Halfway along a wagon, a short link joins the guide keel's mounting plate to the chassis cross member above it. With the middle of the plate's top face as datum, the member's underside lies 80 mm up; the member is 80 wide along the wagon, but its corners are rounded to 10, which leaves 60 flat; the plate is 285 across by 220 along, and has M16 nuts with 30 mm washers at 95 across and 75 along from the middle, which a spanner must reach. The keel weighs about 2 kN here and can be pushed sideways with 30 kN, 90 below the datum; one link a year is needed, for a hall that sees wash water.

Sideways push governs. At the member's underside it has a lever of 90 + 80 = 170, so 5.1 kNm has to cross the link.

A piece of 160 × 80 × 5 rectangular tube in S355 stands on end, with its long side across the wagon. That way its section modulus is 90,000 mm³ and the stress 57 MPa. Along the wagon it is 80, the same as the member, and its edge stays 20 short of the washers.

It is sawn square to 80 long and welded round both ends. At the top its long walls come under the member's rounded corners, where the gap opens from 1.3 at their inner face to 10 at their outer one. A plain fillet won't do there: that groove is filled with weld from the root out, in several runs. Tube gives a weld line on all four sides, well apart, where a single flat plate would be weak in one direction. It needs no holes.

CAD program (build123d, mm):

```python
"""Keel hanger. X is up, from the mounting plate's top face; Y runs along the wagon, and Z across it."""

from build123d import *

TRACK_T = 20
BASE_Z = TRACK_T + 160
DEEP_TUBE = (80, 160, 5)
CROSS_Z = 350
CROSS_BOTTOM = CROSS_Z - DEEP_TUBE[1] / 2
KEEL_PLATE_T = 10
KEEL_HANGER_L = CROSS_BOTTOM - BASE_Z - KEEL_PLATE_T


def hollow(w, h, wall):
    """A rectangular hollow section about the X axis."""
    with BuildSketch(Plane.YZ) as section:
        RectangleRounded(w, h, 2 * wall)
        RectangleRounded(w - 2 * wall, h - 2 * wall, wall, mode=Mode.SUBTRACT)
    return section.sketch


with BuildPart() as hanger:
    extrude(hollow(*DEEP_TUBE), amount=KEEL_HANGER_L)

result = hanger.part
```
